Between the earthed steel top of a power module and the soldered side of a mains board 5 mm below it, live screw heads stand up 2.9 mm where 2.5 mm of air is required, so an insulator is needed. Seen from inside, with x to the right and y forward from the middle of the rear plane, the top is flat over x ±49.5 and the board covers x ±48.5 from y 3 to 196.5, plus a fixing tongue round the last standoff. Standoffs of 5.4 mm diameter pass at (34, 13), (10.5, 40), (-44.5, 141), (-40, 190) and (44.5, 200). A 6 mm spacer fixed to the board ends at (-43, 18.5), touching the steel, after sliding back 7.3 mm during assembly; 3,000 modules are built a year, and the material must not feed a fire.

Only 5 - 2.9 = 2.1 mm of air remains over the screw heads, so a solid barrier has to make up for it. Flame-retardant polycarbonate film, 0.4 mm thick, does this in little height. It is cut with a steel-rule die and stuck to the top.

The sheet is 98.6 wide and 193.5 long: it covers the board, except its fixing tongue, and stays on the flat between the bends. Holes of 6.4 mm leave 0.5 mm round the standoffs. Near the rim a hole would leave a weak sliver, so the one at y 141 becomes an open notch and the one at y 190 a cut corner. The standoff at y 200 lies beyond the edge.

The rear corner is cut away to x -39 and y 30.5. The spacer starts its slide with its front edge at y 28.8, so it never catches the film. Outer corners are rounded 0.8 mm.

CAD program (CadQuery, mm):

```python
"""Top liner."""

import math
import cadquery as cq

TOP_STUDS = [(-34, 13), (-10.5, 40), (44.5, 141), (-44.5, 200), (40, 190)]  # (x, y) seen from above, as is the screw below; seen from inside, x changes sign
TOP_SCREW = (43, 18.5)  # holds the input board by a threaded spacer
LINER_T, LINER_HOLE = 0.4, 6.4
BOARD_W = 97
BOARD_Y = (3, 196.5)
INPUT_HOLES = [(-x, y) for x, y in [*TOP_STUDS, TOP_SCREW]]


def liner_plan(holes, corner=None):
    """A hole at each standoff, which near the rim opens into a notch."""
    plan = cq.Sketch().push([(0, sum(BOARD_Y) / 2)]).rect(BOARD_W + 1.6, BOARD_Y[1] - BOARD_Y[0]).reset()
    round_holes = []
    for x, y in holes:
        side, end = abs(x) > BOARD_W / 2 - 1.5 * LINER_HOLE, y > BOARD_Y[1] - 1.5 * LINER_HOLE
        if side or end:
            centre = (x + side * math.copysign(10, x), y + end * 10)
            plan = plan.push([centre]).rect(LINER_HOLE + 20 * side, LINER_HOLE + 20 * end, mode="s").reset()
        else:
            round_holes.append((x, y))
    if corner:
        plan = plan.push([(corner[0] - 15, corner[1] - 20)]).rect(30, 40, mode="s").reset()
    plan = plan.vertices().fillet(0.8).reset()
    if round_holes:
        plan = plan.push(round_holes).circle(LINER_HOLE / 2, mode="s").reset()
    return plan


x, y = INPUT_HOLES[-1]  # the threaded spacer slides in with the board

result = (
    cq.Workplane("XY")
    .placeSketch(liner_plan(INPUT_HOLES[:3] + INPUT_HOLES[4:-1], (x + 4, y + 12)))
    .extrude(LINER_T)
)
```
